Fruit, ice and lumps over 3 mm must not reach a bottle's 18 mm spout, and this part stops them without choking the flow. It sits in the ring of a cage, whose upper face is the datum: the ring is 3 mm thick and its hole has 12 scallops, 42.1 mm over them. Six leg tops at −3 mm reach in to 18.1 mm from the axis, between scallops, and the legs run on down, closing in by 1.5°. The lid's roof lies 0.8 to 1 mm above the datum. The part goes in from above and must stay when the cage is out of the lid; drinks reach 80 °C, and 200,000 are needed a year.

Food contact, 80 °C and a snap fit suit PP, injection moulded in two halves.

The part is a bowl with a 1.2 mm wall that hangs 13.6 mm below the ring's face, inside the legs. Its depth gives the slots more wall than a flat disc would. Twelve drop-shaped slots, about 2.5 mm at their widest, stop lumps over 3 mm. Together they open about 210 mm², against 254 mm² for the spout, so they restrict the flow a little. The slots lie where the two mould halves meet, so they need no slides.

The scalloped rim is 41.5 mm across. It keys into the ring with 0.3 mm of room and rests on the leg tops. It stands 0.8 mm above the ring, so the lid's roof holds it down in use. Three barbs catch 0.45 mm under the ring and keep it there when the cage is out. The centre post is hollow, which keeps its wall near the bowl's 1.2 mm. The rim is solid and about 2.5 mm thick, so it sets the cooling time and may sink a little.

CAD program (CadQuery, mm):

```python
"""Strainer."""

from math import cos, hypot, radians, sin
import cadquery as cq

PLAY = 0.2
FLUTES, FLUTE_DEPTH = 12, 2.1
RING_T = 3
BOWL_RIM_R, BOWL_RIM_Z, BOWL_WALL = 20.75, 0.8, 1.2
OPENING_R = BOWL_RIM_R + 0.3  # the hole in the cage's ring, over its scallops: 0.3 of room round the rim
BOWL = [(BOWL_RIM_Z, 18.3), (-4, 17.6), (-8, 16.1), (-11, 13.2), (-12.4, 9.8)]  # z, radius over the flutes inside
SLOT_R, SLOT_W = (4.4, 8, 14), (1, 2.5, 0.8)  # inner end, widest place, tip
POST_D, POST_Z, MOUND_R, MOUND_Z = 6.6, -5, 7.5, -10
HOOKS, HOOK_L = 3, 1.8
BARB = 0.45


def polar(radius, angle):
    return radius * cos(radians(angle)), radius * sin(radians(angle))


def fluted(radius, z):
    """The scalloped outline of bowl and rim at height z; radius is over the flutes."""
    size = radius / BOWL_RIM_R
    tips = [polar(radius + 0.75 * size, k * 360 / FLUTES) for k in range(FLUTES)]
    cusps = [polar(radius - (FLUTE_DEPTH + 0.1) * size, (k + 0.5) * 360 / FLUTES) for k in range(FLUTES)]
    corners = [cq.Vector(x, y, z) for pair in zip(tips, cusps) for x, y in pair]
    star = cq.Wire.makePolygon(corners, close=True)

    def from_axis(vertex):
        return hypot(vertex.X, vertex.Y)

    star = star.fillet2D(3 * size, sorted(star.Vertices(), key=from_axis)[FLUTES:])
    return star.fillet2D(1.4 * size, sorted(star.Vertices(), key=from_axis)[:FLUTES])


def bowl(wall):
    """The fluted bowl, so far outside its inner face."""
    rows = [(z - wall * (k / (len(BOWL) - 1)) ** 2, r + wall * (1.1 - 0.04 * k**2)) for k, (z, r) in enumerate(BOWL)]
    return cq.Workplane(obj=cq.Solid.makeLoft([fluted(r, z) for z, r in rows]))


def post(wall):
    """The mound and post in the middle of the bowl, so far inside their upper face."""
    radius, floor_z = POST_D / 2 - wall, BOWL[-1][0] - wall
    return (
        cq.Workplane("XZ")
        .polyline([(0, floor_z - 0.1), (MOUND_R - wall / 3, floor_z - 0.1), (radius + 0.2, MOUND_Z - wall / 2), (radius, POST_Z - wall), (0, POST_Z - wall)])
        .close()
        .revolve(360, (0, 0, 0), (0, 1, 0))
        .edges(">Z")
        .fillet(1 - wall / 2)
    )


floor_z = BOWL[-1][0]
rim = cq.Workplane(obj=cq.Solid.makeLoft([fluted(BOWL_RIM_R, -RING_T), fluted(BOWL_RIM_R - 0.07, BOWL_RIM_Z)]))
strainer = (
    bowl(BOWL_WALL)
    .cut(bowl(0))
    .union(rim.cut(bowl(BOWL_WALL / 2)))
    .union(post(0))
    .cut(post(BOWL_WALL))
)

# Drop-shaped slots between the flutes
(a, b, c), (u, v, w) = SLOT_R, [width / 2 for width in SLOT_W]
slot = (
    cq.Workplane("XY", origin=(0, 0, floor_z - 2))
    .moveTo(a, u)
    .lineTo(b, v + 0.1)
    .lineTo(c, w)
    .threePointArc((c + w, 0), (c, -w))
    .lineTo(b, -v - 0.1)
    .lineTo(a, -u)
    .threePointArc((a - u * 0.8, 0), (a, u))
    .close()
    .extrude(-floor_z - RING_T)
    .edges("|Z and (>Y or <Y)")
    .fillet(4)
)
for k in range(FLUTES):
    strainer = strainer.cut(slot.rotate((0, 0, 0), (0, 0, 1), (k + 0.5) * 360 / FLUTES))

# Barbs that snap under the cage's ring
tip, root, barb_z = OPENING_R + BARB, BOWL[1][1] + BOWL_WALL / 2, -RING_T - PLAY
hook = (
    cq.Workplane("XZ")
    .polyline([(root, -RING_T), (root - 0.4, barb_z - HOOK_L), (BOWL_RIM_R - 0.4, barb_z - HOOK_L), (tip, barb_z - 0.4), (tip, barb_z),
               (BOWL_RIM_R, barb_z), (BOWL_RIM_R, -RING_T)])
    .close()
    .extrude(0.8, both=True)
)
for k in range(HOOKS):
    strainer = strainer.union(hook.rotate((0, 0, 0), (0, 0, 1), (k + 0.5) * 360 / HOOKS))

result = strainer
```
